An air bearing pad swivels on the ball end of a stud. When the air is off and the pad hangs free of its guide, something must keep it on the ball. Measure from the ball's axis, on the pad's flat back.
- The ball is 8 mm across, with its centre 2.5 mm below the pad's back, in an 11 mm bore. Its neck is 5 mm thick.
- The pad weighs about 0.16 kg; the bearing load does not pass through this part.
- Two M3 threads lie 14 mm along the pad and 8 mm to each side.
- The carrier is 2 mm above the pad's back, with pockets for the screw heads only.
- An air fitting's recess begins 23 mm along.
- It must go on with the stud in place.
- 120 a year.

With only 2 mm between pad and carrier, this has to be a flat sheet, and it only holds 1.6 N. I use 0.5 mm stainless spring strip, which leaves 1.5 mm for the pad to tilt and needs no plating.

It is a fork, so it slides in from the side past the 5 mm neck. The slot's width follows from the ball: at the pad's back, 2.5 mm above the centre, the ball measures 2 × √(4² − 2.5²) = 6.2 mm. A slot of that width just touches it there, and the 8 mm ball can't pass.

The plate is 27 × 26 mm. It spans the 11 mm bore with 7.5 mm to spare at each side and ends 3.5 mm before the fitting's recess. Outline, slot and two 3.4 mm holes are cut by laser in one go.

The part in build123d (millimetres):

```python
"""Pad retainer. A spring fork behind the ball. It holds only the pad's own weight, off the guide; the load goes from the ball into the cone."""

import math
from build123d import *

CLEAR = {2: 2.4, 3: 3.4, 4: 4.5, 5: 5.5, 6: 6.6, 8: 9, 10: 11, 12: 13.5}
PAD_T = 20
BALL_D, BALL_Z = 8, 17.5
RETAINER_T, RETAINER_SCREWS = 0.5, [(14, -8), (14, 8)]

slot = 2 * math.sqrt((BALL_D / 2) ** 2 - (PAD_T - BALL_Z) ** 2)
with BuildPart() as retainer:
    with BuildSketch():
        with Locations((6, 0)):
            RectangleRounded(27, 26, 2)
        with Locations((-10, 0)):
            SlotCenterToCenter(20, slot, mode=Mode.SUBTRACT)
        with Locations(*RETAINER_SCREWS):
            Circle(CLEAR[3] / 2, mode=Mode.SUBTRACT)
    extrude(amount=RETAINER_T)

result = retainer.part
```
